This is the body of an air-cooled servo motor: it holds the stator core against 18 N m, sheds its heat into still air at up to about 100 °C, and joins two end shields whose faces stand 144 mm apart. From its front face, the core (100.09 to 100.19 mm across) lies from 23 to 113 mm and goes in from the front, the shields' spigots are 7 mm long for bores of 101 mm in front and 98 mm behind, and four M5 screws at 59.5 degrees on a 112 mm circle reach 13.5 mm in from each end; on top, a 41 mm square socket base is centred at 121 mm with M4 screws 9.3 mm to either side, a 10 mm bush for the leads sits at 130 mm in a 6 mm wall, and an M4 earth screw at 116.5 mm. It must stay within a 111 mm square and clear M8 bolt heads at 45 degrees on a 130 mm circle; 20,000 a year.

Everything that cools runs lengthwise, so an extrusion gives ribs for the price of a die, and 6063 takes fine grooves well. The section is a tube with four ribbed blocks, 110 mm across. Between the blocks the tube is only 54.5 mm in radius, which leaves 4 mm to a 13 mm bolt head. The blocks also hold the M5 threads, 15 mm deep; side grooves over a thread stop at 2.5 mm.

All bores are cut in one chucking, so both shields line up with the core. The core's seat is 100 M7, which makes a shrink fit of 0.09 to 0.22 mm, and the step to 98 mm is its stop. Aluminium outgrows steel by 0.0011 mm a kelvin here, so the loosest fit is spent near 100 °C. Two grooves 10 mm wide and 0.15 mm deep therefore hold epoxy that isn't wiped off on the way in. The middle 42 mm of the top is ungrooved for the socket's base, whose holes all lie behind the core.

The part in CadQuery (millimetres):

```python
"""Housing, from its front face at z = 0 to the rear, with Y up. Stations (_AT) count from the motor's mounting face, 12 mm ahead of that."""

import math
import cadquery as cq

BREAK = 0.5  # lead-in chamfers
PITCH = {3: 0.5, 4: 0.7, 5: 0.8, 6: 1}
DRILL_POINT = 140
FLANGE_T = 12
TIE_CIRCLE, TIE_ANGLE = 112, 59.5  # the screws that tie flange and shield to the housing
TIE_M = 5
HOUSING, HOUSING_L, HOUSING_BLOCK, HOUSING_CORNER_R = 110, 144, 71, 54.5
HOUSING_AT = FLANGE_T
SIDE_GROOVES = [(12.8, 2.4, 2.5), (16.7, 1.8, 3.5), (20.5, 2.4, 5), (25.4, 4, 7), (31.3, 4.2, 10.5)]  # from the middle, wide, deep
TOP_GROOVES = (22.2, 26.3, 30.4)
CHEEK_GROOVES = (43.2, 47.2, 51.2)
GROOVE_W, GROOVE_DEEP, CHEEK_DEEP, RIB_EDGE = 2.2, 2.5, 2, 0.5
RAW_BORE, FRONT_BORE, REAR_BORE = 97, 101, 98
BOND_W, BOND_DEEP, BOND_RAMP, BOND_PLACES = 10, 0.15, 3, (0.25, 0.75)  # grooves along the stator's seat keep its epoxy from being wiped off
TIE_THREAD = 15
LEAD_HOLE, LEAD_AT = 10, 142
EARTH_AT, EARTH_M = 128.5, 4
POWER_AT = 133
RISER_M = 4
RISER_SCREW_X = 9.3
CORE_AT, SHEET, SHEETS = 35, 0.5, 180
CORE_L = SHEET * SHEETS
CORE_END = CORE_AT + CORE_L
STATOR_D = 100
TIES = [(TIE_CIRCLE / 2 * math.cos(a), TIE_CIRCLE / 2 * math.sin(a)) for a in (math.radians(TIE_ANGLE + 90 * k) for k in range(4))]
RISER_SCREWS = [(RISER_SCREW_X, 0), (-RISER_SCREW_X, 0)]


def tan(degrees):
    return math.tan(math.radians(degrees))


def turned(*corners):
    """A round piece about Z, from the corners (r, z) of its half section."""
    return cq.Workplane("XZ").polyline(corners).close().revolve(360, (0, 0, 0), (0, 1, 0))


def inside(contour):
    """What a boring bar takes out within a contour."""
    return turned((0, contour[0][1]), *contour, (0, contour[-1][1]))


def drill_depth(m, thread):
    return thread + 4 * PITCH[m]


def tapped_hole(m, thread):
    """A blind tapped hole from z = 0 down, with its run-out and the drill's point."""
    core, deep = (m - PITCH[m]) / 2, drill_depth(m, thread)
    return turned((0, 0), (m / 2, 0), (m / 2, -thread), (core, -thread), (core, -deep), (0, -deep - core / tan(DRILL_POINT / 2)))


def upright(y, station):
    """The plane of a socket's seat, with its normal up and its Y toward the shaft's tip."""
    return cq.Plane(origin=(0, y, station), xDir=(1, 0, 0), normal=(0, 1, 0))


HOUSING_BORE = [
    (FRONT_BORE / 2 + BREAK, 0), (FRONT_BORE / 2, 2 * BREAK), (FRONT_BORE / 2, CORE_AT - HOUSING_AT - 3), (STATOR_D / 2, CORE_AT - HOUSING_AT - 1),
    (STATOR_D / 2, CORE_END - HOUSING_AT), (REAR_BORE / 2, CORE_END - HOUSING_AT), (REAR_BORE / 2, HOUSING_L),
]
BOND_GROOVES = [
    [(STATOR_D / 2 + deep, CORE_AT - HOUSING_AT + place * CORE_L + z) for deep, z in ((0, -BOND_W / 2 - BOND_RAMP), (BOND_DEEP, -BOND_W / 2), (BOND_DEEP, BOND_W / 2), (0, BOND_W / 2 + BOND_RAMP))]
    for place in BOND_PLACES
]
HOUSING_REAR_LEAD = [(REAR_BORE / 2 + BREAK, HOUSING_L), (REAR_BORE / 2, HOUSING_L - 2 * BREAK)]


def housing_section():
    """The extruded profile: four ribbed blocks round a tube, with the corners left free for the mounting bolts."""
    edge, cheek = HOUSING / 2, HOUSING_BLOCK / 2
    notch = math.sqrt(HOUSING_CORNER_R**2 - cheek**2)  # where the tube meets the blocks
    middle = HOUSING_CORNER_R * math.sqrt(0.5)

    outline = cq.Workplane("XY").moveTo(edge, -cheek)
    for c, s in ((1, 0), (0, 1), (-1, 0), (0, -1)):  # a quarter turn each
        a, b, m, d, e = [
            (c * x - s * y, s * x + c * y)
            for x, y in ((edge, cheek), (notch, cheek), (middle, middle), (cheek, notch), (cheek, edge))
        ]
        outline = outline.lineTo(*a).lineTo(*b).threePointArc(m, d).lineTo(*e)
    section = cq.Sketch().face(outline.close().val())

    for side in (1, -1):
        for up in (1, -1):
            for y, wide, deep in SIDE_GROOVES:
                over_tie = any(side * tx > cheek and abs(ty - up * y) < TIE_M for tx, ty in TIES)
                section.push([(side * edge, up * y)]).rect(2 * (GROOVE_DEEP if over_tie else deep), wide, mode="s")
            section.push([(side * x, up * edge) for x in TOP_GROOVES]).rect(GROOVE_W, 2 * GROOVE_DEEP, mode="s")
            section.push([(side * cheek, up * y) for y in CHEEK_GROOVES]).rect(2 * CHEEK_DEEP, GROOVE_W, mode="s")

    # the bottoms of the side grooves, then of the top and cheek grooves
    section.reset().vertices().filter(lambda v: cheek + 1 < abs(v.X) < edge - 0.1 and abs(v.Y) < cheek - 0.1).fillet(0.8)
    section.reset().vertices().filter(lambda v: abs(v.X) < cheek - 0.1 and abs(v.Y) < edge - 0.1).fillet(1)
    # the ribs' edges and the corners between blocks and tube
    section.reset().vertices().filter(lambda v: any(abs(abs(c) - e) < 1e-4 for c in (v.X, v.Y) for e in (edge, cheek))).fillet(RIB_EDGE)
    return section.reset().circle(RAW_BORE / 2, mode="s").reset()


housing = cq.Workplane("XY").placeSketch(housing_section()).extrude(HOUSING_L)
for contour in (HOUSING_BORE, *BOND_GROOVES, HOUSING_REAR_LEAD):
    housing = housing.cut(inside(contour))

rear_hole = tapped_hole(TIE_M, TIE_THREAD)
front_hole = rear_hole.rotate((0, 0, 0), (1, 0, 0), 180)
for x, y in TIES:
    housing = housing.cut(front_hole.translate((x, y, 0))).cut(rear_hole.translate((x, y, HOUSING_L)))

# inside the gasket of the socket's base (the riser), and behind the core
riser_holes = (
    cq.Workplane(upright(HOUSING / 2, POWER_AT - HOUSING_AT))
    .pushPoints(RISER_SCREWS).circle(RISER_M / 2)
    .pushPoints([(0, POWER_AT - LEAD_AT)]).circle(LEAD_HOLE / 2)
    .pushPoints([(0, POWER_AT - EARTH_AT)]).circle(EARTH_M / 2)
    .extrude(-HOUSING / 4)
)
housing = housing.cut(riser_holes)

result = housing
```
